Under a heavy-lift drone, tanks, hooks and cameras of up to 40 kg, whose pull can double in gusts, bolt to four M5 screws on a 100 mm square. The piece that carries them hangs from six M3 posts at x = ±81 and y = -70, 0 and 70 mm from the square's centre. It also ties the landing legs together through M3 threads in brackets under it at (±183, ±103) mm, where each leg can pull outward with about 290 N. The legs' inner sides are 195 mm from the middle. It must be light, stand rain, and suit 100 a year.

Hanging a load and tying four legs are both jobs for one flat plate. Carbon-epoxy sheet, 3 mm thick, is light and doesn't rust, and one set-up on the router drills and cuts it.

The payload's screws are 31 mm inside the post rows. Half of 392 N over that distance gives 6.1 N m. Even if only 100 mm of width worked, that would be 6100 / 150 = 41 MPa, or 82 MPa in a gust, against 450 MPa.

The plate is 386 mm wide, which leaves 2 mm to each leg and puts the bracket screws 10 mm from the edge. M3 holes are 3.4 mm and M5 holes 5.5 mm. Two windows, 25 x 176 mm, take out about 40 g and leave the strips that tie the legs. A tongue extends 24 mm at the front. Outline and window corners have a 6 mm radius.

CAD program (build123d, mm):

```python
"""Tray."""

from build123d import *

SIDES = (1, -1)
M3, M4, M5 = 3, 4, 5
CLEAR = {M3: 3.4, M4: 4.5, M5: 5.5}
LEG_Y = 103
TRAY_T = 3
TRAY_X, TRAY_Y, TRAY_R = 193, 116, 6
TONGUE_Y, TONGUE_X, TONGUE_ROOT_X = 140, 85, 135
TRAY_WINDOW_X, TRAY_WINDOW_W, TRAY_WINDOW_L = 170, 25, 176
TRAY_SCREW_X = 183
PAYLOAD_PITCH = 100  # M5 square for the tank, hook or gimbal
SHELF_POST_X = 81
SHELF_POST_YS = (-70, 0, 70)


def mirrored(points):
    """Each point in all four quarters."""
    return sorted({(sx * x, sy * y) for x, y in points for sx in SIDES for sy in SIDES})


SHELF_POSTS = [(s * SHELF_POST_X, y) for s in SIDES for y in SHELF_POST_YS]
TRAY_SCREWS = mirrored([(TRAY_SCREW_X, LEG_Y)])
PAYLOAD_HOLES = mirrored([(PAYLOAD_PITCH / 2, PAYLOAD_PITCH / 2)])

front = [(TONGUE_X, -TONGUE_Y), (TONGUE_ROOT_X, -TRAY_Y), (TRAY_X, -TRAY_Y), (TRAY_X, TRAY_Y)]
with BuildPart() as tray:
    with BuildSketch() as outline:
        Polygon(*front, *((-x, y) for x, y in reversed(front)), align=None)
        fillet(outline.vertices(), TRAY_R)
        with Locations(*mirrored([(TRAY_WINDOW_X, 0)])):
            RectangleRounded(TRAY_WINDOW_W, TRAY_WINDOW_L, TRAY_R, mode=Mode.SUBTRACT)
    extrude(amount=TRAY_T)
    with Locations(*SHELF_POSTS, *TRAY_SCREWS):
        Hole(CLEAR[M3] / 2)
    with Locations(*PAYLOAD_HOLES):
        Hole(CLEAR[M5] / 2)

result = tray.part
```
